Two legs slide in from the sides and carry a cast copper plate by its ears. Design one leg. Datum: the centre of the opening for the ear.

- Ear: 30 mm thick, 60 mm high, entering horizontally from the inner side and reaching 105 mm past the leg's inner face. Allow at least 4 mm a side and 8 mm above and below for rough castings.
- The leg hangs from a sliding plate whose underside is 352 mm above the datum. A brace meets its inner face from there down to 185 mm.
- A shoe, 80 mm wide, is welded to the inner face around the opening.
- Loads: 2.45 kN down from the ear; 6 kN outward at the datum if the plate slides in a hard stop.
- The ear must not be able to jump out.
- Wet pool side. 24 a year.

An ear that can't jump out needs a closed opening, so the leg is a bar with a slot rather than a hook. The slot is 40 x 80 mm: 5 mm a side and 10 mm above and below the ear. Its 11 mm corners suit an end mill, and a 3 mm chamfer on the inner side guides a rough casting in.

The bar is S235 flat, 100 x 50 mm, sawn 417 mm long. The slot's floor is flat for 18 mm: 2,450/(18 x 47) = 2.9 MPa on a round-edged ear. Sharp edges would ride on the corners. The depth keeps the leg stiff: 6 kN at the slot bends it 0.4 mm even without the brace, where a 30 mm bar would give 1.8 mm. Below the brace the stress is 6,000 x 185 / 41,667 = 27 MPa.

Beside the slot 30 mm remains on each side, and 25 mm below.

CAD program (CadQuery, mm):

```python
"""Jaw leg. x runs up the leg from the centre of the opening; z runs inward from the leg's outer face."""

import cadquery as cq

GUIDE_BLOCK_H = 42
RAM_FOOT_Z = 975
PILOT = 2
RING_H = 55
RING_TOP = RAM_FOOT_Z + PILOT
TABLE_T = 30
TABLE_Z = RING_TOP - RING_H + PILOT - TABLE_T
UPPER = 100
LOWER = 90
TUBE_GAP = 65
UPPER_Z = TABLE_Z - UPPER
LOWER_Z = UPPER_Z - TUBE_GAP - LOWER
JAW_PAD_T = 12
JAW_PLATE_T = 18
JAW_W = 100
JAW_TOP = LOWER_Z - JAW_PAD_T - GUIDE_BLOCK_H
LEG_T = 50
LEG_Z = 150
LEG_SLOT = (40, 80)
LEG_SLOT_Z = 215
LEG_SLOT_R = 11
LEG_LEAD_IN = 3
LEG_TOP = JAW_TOP - JAW_PLATE_T

x0 = LEG_Z - LEG_SLOT_Z
x1 = LEG_TOP - LEG_SLOT_Z
w = JAW_W
t = LEG_T
lead_in = LEG_LEAD_IN

slot_w, slot_l = LEG_SLOT
slot = (
    cq.Workplane("XY")
    .box(slot_l, slot_w, t, centered=(True, True, False))
    .edges("|Z")
    .fillet(LEG_SLOT_R)
)

result = (
    cq.Workplane("XY")
    .box(x1 - x0, w, t, centered=(False, True, False))
    .translate((x0, 0, 0))
    .cut(slot)
    .faces(">Z")
    .edges(
        cq.selectors.BoxSelector(
            (-slot_l / 2 - 1, -slot_w / 2 - 1, t - 1),
            (slot_l / 2 + 1, slot_w / 2 + 1, t + 1),
        )
    )
    .chamfer(lead_in)
)
```
